- Holds one corner of a floor robot's rear cover to its frame.
- Datum: the axis of an upright of 20 × 20 mm steel tube.
- The cover's inner face lies 101.5 mm behind the axis, square to the machine's length.
- Its M6 screw passes 29 mm outboard of the axis, into a threaded boss 14 mm in diameter and 8 mm long on the front of this part.
- The side cover's edge stands 15 mm outboard of the axis; its rear flange ends 87 mm behind the axis. Both must stay free.
- Load: 150 N fore and aft, 50 N down.
- Dry side of the covers, damp air.
- Yearly need: 400.

The screw lies outboard of a cover edge that the support must pass on the inside, so the part is an L. One leg runs back along the upright's outer face, and the other turns outward behind the side cover.

It is cut from 4 mm S235 and bent once. The long leg fills 10 to 14 mm from the axis, 1 mm clear of the cover's edge. It overlaps the upright by 16 mm for the weld. The short leg ends 9 mm beyond the screw, and its 6.6 mm hole leaves the boss 4 mm clear of the bend's inside radius.

Pulled with 150 N at 17 mm from the long leg, the 24 mm wide strip sees 40 MPa. The same shape, turned over, fits the other side.

The model, in FreeCAD:

```python
"""Rear tab. The upright's axis stands at x = 255, y = 265; x points outboard, y to the rear, and z = 0 is the tab's mid-height."""

from math import sqrt

import FreeCAD as App
import Part
from FreeCAD import Vector

CLEAR = {3: 3.4, 4: 4.5, 5: 5.5, 6: 6.6, 8: 9, 10: 11}  # clearance holes, ISO 273
PLATE = 4  # thickness of the steel
WALL = 3.5
REAR_Y = 370
TUBE = 20
FRAME_X = 255
POST_YS = (-230, 265)
REAR_TAB_X = 284


def bent(x, y, x_end, y_end, t, z):
    """The section of a bent sheet: the outer skin's corner is at (x, y), the inside radius is t."""
    centre = Vector(x + 2 * t, y - 2 * t, z)
    diagonal = Vector(-1, 1, 0) / sqrt(2)

    # outer skin, from the flange's end round the bend to the leg's end
    a = Vector(x_end, y, z)
    b = Vector(centre.x, y, z)
    c = Vector(x, centre.y, z)
    d = Vector(x, y_end, z)
    # inner skin, back again
    e = Vector(x + t, y_end, z)
    f = Vector(x + t, centre.y, z)
    g = Vector(centre.x, y - t, z)
    h = Vector(x_end, y - t, z)

    edges = [
        Part.LineSegment(a, b).toShape(),
        Part.Arc(b, centre + diagonal * (2 * t), c).toShape(),
        Part.LineSegment(c, d).toShape(),
        Part.LineSegment(d, e).toShape(),
        Part.LineSegment(e, f).toShape(),
        Part.Arc(f, centre + diagonal * t, g).toShape(),
        Part.LineSegment(g, h).toShape(),
        Part.LineSegment(h, a).toShape(),
    ]
    return Part.Face(Part.Wire(edges))


x, y = FRAME_X + TUBE / 2, REAR_Y - WALL
tab = bent(x, y, REAR_TAB_X + 9, POST_YS[1] - 6, PLATE, -12).extrude(Vector(0, 0, 24))
hole = Part.makeCylinder(CLEAR[6] / 2, 11, Vector(REAR_TAB_X, y - 10, 0), Vector(0, 1, 0))

result = tab.cut(hole)
Part.show(result)
```
